- A measuring machine stands on four steel legs. This piece ties the front and rear leg of one side together near the floor.
- Legs: 100 mm square tube with 8 mm corners, their facing sides 1300 mm apart.
- Height: centred 140 mm above the floor.
- Load: the braking bridge pushes 250 N lengthwise, shared by two sides. The legs carry the weight, which reaches them through an upper rail on each side, centred 255 mm above this one. The right one bears the most, up to 15 kN on its middle.
- The joint to the legs is permanent, and the whole stand is coated afterwards.
- Indoors and dry.
- 120 a year.

With little stress in it, this rail is sized for a stiff joint and easy welding. It is a 1300 mm length of 50 x 50 x 3 mm square tube in S235, the same steel family as the legs. The weight bends the upper rail, which spreads the legs' feet, and this rail holds them together. If the legs held the upper rail's ends rigidly, 15 kN x 1300 mm / 8 would give 2.4 kN m at each leg, and over the 255 mm between the rails a pull of 9.6 kN. The tube's section is about 540 mm², so that gives 18 MPa, against a yield of 235 MPa. Braking racks the legs and bends this rail by at most 125 N / 2 x 395 mm = 25 N m, which adds 3 MPa.

A 50 mm tube meets the flat of the 100 mm leg with 17 mm to spare on each side, which leaves room for a fillet weld all round. Square saw cuts are enough, because the leg's face is flat there.

Welding both ends closes the tube. A 4.5 mm hole in the middle of the underside lets the hot air out, so it doesn't blow through the last of the weld. Powder coating follows on the finished stand.

The model, in build123d:

```python
"""Lower side rail. The origin is the tube's middle, 140 over the floor; x runs along the rail, z up."""

from build123d import *

X, Y, Z = Vector(1, 0, 0), Vector(0, 1, 0), Vector(0, 0, 1)
BOTH = (-1, 1)
PITCH = {3: 0.5, 4: 0.7, 5: 0.8, 6: 1, 8: 1.25, 10: 1.5, 16: 2}
PLATE = 15
TABLE_TOP = 700  # over the floor
TABLE_T = 200
STAND_X, STAND_Y = (-730, 470), 700
POST = 100
UPPER_RAIL = (80, 100, 5, 10)
LOWER_RAIL = (50, 50, 3, 6)
MOUNT_H = 40
STAND_TOP = TABLE_TOP - TABLE_T - MOUNT_H
SIDE_RAIL_L = 2 * STAND_Y - POST


def middle(span):
    return (span[0] + span[1]) / 2


def about(size, centre=0):
    return centre - size / 2, centre + size / 2


UPPER_RAIL_Z = STAND_TOP - PLATE - UPPER_RAIL[1] / 2
END_RAILS = [Pos(middle(STAND_X), way * STAND_Y, 0) for way in BOTH]
REAR_RAIL = Pos(0, 0, UPPER_RAIL_Z) * END_RAILS[1]
CUT = Mode.SUBTRACT
ACROSS = {"X": (Plane.YZ, X), "Y": (Plane.XZ, Y), "Z": (Plane.XY, Z)}


def outline(axis, at, corners):
    """A sketch square to an axis. A corner is (u, v), or (u, v, radius)."""
    plane, way = ACROSS[axis]
    with BuildSketch(Plane(way * at, plane.x_dir, plane.z_dir)) as sketch:
        Polygon(*[c[:2] for c in corners], align=None)
        for u, v, *radius in corners:
            if radius and radius[0] > 0:
                fillet(sketch.vertices().sort_by_distance((u, v, 0))[0], radius[0])
    return sketch.sketch


def oblong(us, vs, radius=0):
    return [(us[0], vs[0], radius), (us[1], vs[0], radius), (us[1], vs[1], radius), (us[0], vs[1], radius)]


def prism(axis, span, corners, mode=Mode.ADD):
    extrude(outline(axis, min(span), corners), abs(span[1] - span[0]), dir=ACROSS[axis][1], mode=mode)


def rounds(d, span, places=(Pos(),), mode=Mode.ADD):
    with Locations(*[p * Pos(0, 0, middle(span)) for p in places]):
        Cylinder(d / 2, abs(span[1] - span[0]), mode=mode)


def holes(d, span, places=(Pos(),)):
    rounds(d, span, places, CUT)


def tapped_holes(pattern, datum, through=0):
    """Threads at their major diameter; a blind one is drilled three pitches deeper."""
    mouth, pitch = -pattern.grip, PITCH[pattern.size]
    holes(pattern.size, (mouth - (through or pattern.depth), mouth), pattern.on(datum))
    if not through:
        holes(pattern.size - pitch, (mouth - pattern.depth - 3 * pitch, mouth), pattern.on(datum))


def box_tube(axis, span, w, h, wall, r):
    prism(axis, span, oblong(about(w), about(h), r))
    prism(axis, span, oblong(about(w - 2 * wall), about(h - 2 * wall), r - wall), CUT)


def stand_rail(length, section, *patterns):
    """A length of tube with a vent for welding in its underside."""
    with BuildPart() as rail:
        box_tube("X", about(length), *section)
        holes(4.5, (-section[1] / 2, 0))
        for pattern in patterns:
            tapped_holes(pattern, REAR_RAIL, through=section[2])
    return rail.part


result = stand_rail(SIDE_RAIL_L, LOWER_RAIL)
```
